- Holds a motor and the fixed bearings of a ball screw in line. 400 a year.
- Datum: screw axis; x 0 at the bed's end, positive toward the motor.
- Bed: pad 33 below the axis, up to x 0. M6 threads at x −70, −40, −10, y ±36. Two 6 mm dowels, 10 proud, at x −25, y ±36.
- Motor: NEMA 34, 73 mm pilot, four holes of 5.5 or 6.5 on a 69.6 square, shaft 37 long.
- Screw end: 12 diameter, ending at x −10. A coupling up to 40 diameter and a 28 mm lock nut at x −39 to −29 must be reached.
- Bearings: two, 40 outside, from x −76 to −52, rings clamped from the far side by a 50 mm square cover with M5 screws on a 36 square. Inner rings are 26.4 outside.
- A stage passes 27 above the axis, up to x 6; another bed passes 44 above it, beyond.
- Thrust 2,000 N; crash 10 kN.
- Oil, chips.

Flange, bearing housing and feet in one iron casting keep motor and screw in line, with no joint between them to set. The motor's register and the shaft's way are bored in one set-up, and the bearing seat is clocked from that way.

The motor face lies at x 30, so the shaft ends 3 mm short of the screw. Body and flange tops, 25 and 43 above the axis, leave 2 mm under the stage and 1 mm under the other bed.

A core forms the trough, 46 wide and open upward, for coupling and lock nut; its side walls are 6 mm. The bearing seat is 28 deep and ends at a shoulder bored 33, which holds the outer rings and clears the inner ones. M5 motor threads suit both flange hole sizes.

A 6 mm hole, drilled up through the flange's underside at x 24, y 0, drains the trough. Without it, and with the motor on, oil can stand 6.5 mm deep on the trough's floor before it reaches the bearings' bore, and a 40 mm coupling dips into it. The hole lies half in the register and half in the shaft's way behind it, so it empties both, and the motor's pilot can't close it.

One dowel enters a hole, the other a cross slot, so their spacing can vary while both take thrust: 10 kN gives 177 MPa of shear in two 6 mm pins.

CAD program (CadQuery, mm):

```python
"""Motor bracket."""

import math
import cadquery as cq

M4, M5, M6, M8, M10 = 4, 5, 6, 8, 10
PITCH = {M4: 0.7, M5: 0.8, M6: 1, M8: 1.25}
CLEARANCE = {M5: 5.5, M6: 6.6, M8: 9, M10: 11}
COUNTERBORE = {M5: 10, M6: 11, M8: 15, M10: 18}
PILOT_EXTRA = 3  # a blind hole is drilled so much deeper than its thread
DRILL_POINT = 118
DOWEL_DRILL = 5.8
DOWEL_SLIP = 6.02  # reamed F7 in the piece that comes off the pin
DOWEL_DEEP = 12
DOWEL_SLOT = 7  # length of the slot, as wide as the slip hole, in which a pin locates one way only
LEAD_IN = 0.5
MOUTH = 0.3  # the smaller lead-in, of the dowel hole and slot
PAD_Z = 17
AXIS_Z = 50
FLANGE, FLANGE_T, FLANGE_X = 86, 24, 30
REGISTER_D, REGISTER_DEEP, MOTOR_HOLES, MOTOR_THREAD = 73.05, 6, 69.6, 14  # NEMA 34; M5 passes motor flanges with 5.5 or 6.5 holes
THROAT_D, THROAT_DEEP = 60, 20
DRAIN_D = 6  # lets oil out of trough, throat and register
BRACKET_L, BRACKET_W, BRACKET_TOP = 80, 58, 25
WINDOW_X, WINDOW_W = -40, 46
FOOT_T, FOOT_SPOT = 18, 2
FOOT_AT, FOOT_HOLES = -40, (30, 72)
CAST_R, CORE_R = 3, 2.5
CENTRE_H = AXIS_Z - PAD_Z
FOOT_DOWELS_AT = -25
ANGULAR_D = 40
BEARING_SEAT, ABUTMENT_D = 28, 33  # the seat's depth, and the bore of the shoulder against which the cover clamps the outer rings
COVER_HOLES, COVER_THREAD = 36, 10


def grid(dx, dy, nx=2, ny=2, x=0):
    return [(x + dx * (i - (nx - 1) / 2), dy * (j - (ny - 1) / 2)) for j in range(ny) for i in range(nx)]


BRACKET_SCREWS = grid(*FOOT_HOLES, nx=3, x=FOOT_AT)
BRACKET_DOWELS = grid(0, FOOT_HOLES[1], nx=1, x=FOOT_DOWELS_AT)  # the first in a hole, the second in a slot
MOTOR_SCREWS = grid(MOTOR_HOLES, MOTOR_HOLES)
COVER_SCREWS = grid(COVER_HOLES, COVER_HOLES)


def point_length(d):
    return d / 2 / math.tan(math.radians(DRILL_POINT / 2))


def tapped_hole(d, deep, mouth=0):
    """What a tapped blind hole takes away: its size to the depth, then the drilled hole with its point."""
    pilot = d - PITCH[d]
    bottom = -deep - PILOT_EXTRA
    rim = [(d / 2 + mouth, 0), (d / 2, -mouth)] if mouth else [(d / 2, 0)]
    return (
        cq.Workplane("XZ")
        .polyline([
            (0, 0), *rim, (d / 2, -deep),
            (pilot / 2, -deep), (pilot / 2, bottom), (0, bottom - point_length(pilot)),
        ])
        .close()
        .revolve(360, (0, 0), (0, 1))
        .val()
    )


def coupling_room(top):
    """The cored trough behind the flange, open upward, in which coupling and lock nut are reached."""
    back = FLANGE_X - FLANGE_T
    section = (
        cq.Sketch()
        .circle(WINDOW_W / 2)
        .push([(0, top / 2)])
        .rect(WINDOW_W, top)
        .reset()
        .clean()
    )
    trough = (
        cq.Workplane("YZ", origin=(WINDOW_X, 0, 0))
        .placeSketch(section)
        .extrude(back - WINDOW_X)
        .faces("<X")
        .edges("not >Z")
        .fillet(CORE_R)
    )
    return trough.union(cq.Workplane("YZ", origin=(back, 0, 0)).circle(WINDOW_W / 2).extrude(FLANGE_T))


def bracket_body():
    """Body, feet and flange, with their cast fillets."""
    back, foot = FLANGE_X - FLANGE_T, FOOT_T - CENTRE_H
    base = cq.Workplane("XY", origin=(-BRACKET_L, 0, -CENTRE_H))
    body = (
        base.box(BRACKET_L + back, BRACKET_W, CENTRE_H + BRACKET_TOP, centered=(False, True, False))
        .union(base.box(BRACKET_L + back, FLANGE, FOOT_T, centered=(False, True, False)))
        .union(cq.Workplane("YZ", origin=(back, 0, 0)).rect(FLANGE, FLANGE).extrude(FLANGE_T))
    )
    corners = [at for y in (-BRACKET_W / 2, BRACKET_W / 2) for at in ((FOOT_AT, y, foot), (back, y, 0))]
    edges = [body.edges(cq.selectors.NearestToPointSelector(at)).val() for at in corners]
    return body.newObject(edges).fillet(CAST_R)


motor_tapping, cover_tapping = tapped_hole(M5, MOTOR_THREAD, LEAD_IN), tapped_hole(M5, COVER_THREAD)

bracket = bracket_body().cut(coupling_room(BRACKET_TOP))

# motor side
bracket = (
    bracket.copyWorkplane(cq.Workplane("YZ", origin=(FLANGE_X, 0, 0)))
    .pushPoints([(0, 0)])
    .cboreHole(THROAT_D, REGISTER_D, REGISTER_DEEP, THROAT_DEEP)
    .pushPoints(MOTOR_SCREWS)
    .cutEach(lambda loc: motor_tapping.moved(loc), True)
    .faces(">X")
    .edges(cq.selectors.RadiusNthSelector(-1))
    .chamfer(LEAD_IN)
)
bracket = bracket.cut(
    cq.Workplane("XY", origin=(FLANGE_X - REGISTER_DEEP, 0, 0))  # on the step between throat and register, where the pilot can't close it
    .circle(DRAIN_D / 2)
    .extrude(-FLANGE)  # downward only: the flange's top stays closed
)

# bearing side
bracket = (
    bracket.copyWorkplane(cq.Workplane("ZY", origin=(-BRACKET_L, 0, 0)))
    .pushPoints([(0, 0)])
    .cskHole(ANGULAR_D, ANGULAR_D + 2 * LEAD_IN, 90, BEARING_SEAT)
    .pushPoints([(0, 0)])
    .hole(ABUTMENT_D, BRACKET_L)
    .pushPoints(COVER_SCREWS)
    .cutEach(lambda loc: cover_tapping.moved(loc), True)
)

# feet
bracket = (
    bracket.copyWorkplane(cq.Workplane("XY", origin=(0, 0, FOOT_T + CAST_R - CENTRE_H)))
    .pushPoints(BRACKET_SCREWS)
    .cboreHole(CLEARANCE[M6], COUNTERBORE[M6], CAST_R + FOOT_SPOT)
    .pushPoints(BRACKET_DOWELS)
    .hole(DOWEL_DRILL)
)

# slip hole and slot along y, from the feet's underside, with their lead-in
underside = cq.Workplane("XY", origin=(0, 0, -CENTRE_H))
rim_x, rim_y = DOWEL_SLIP, (FOOT_HOLES[1] + DOWEL_SLOT) / 2
bracket = (
    bracket.cut(underside.pushPoints(BRACKET_DOWELS[:1]).circle(DOWEL_SLIP / 2).extrude(DOWEL_DEEP))
    .cut(underside.pushPoints(BRACKET_DOWELS[1:]).slot2D(DOWEL_SLOT, DOWEL_SLIP, 90).extrude(DOWEL_DEEP))
    .edges(cq.selectors.BoxSelector(
        (FOOT_DOWELS_AT - rim_x, -rim_y, -CENTRE_H - MOUTH),
        (FOOT_DOWELS_AT + rim_x, rim_y, -CENTRE_H + MOUTH),
    ))
    .chamfer(MOUTH)
)

result = bracket
```
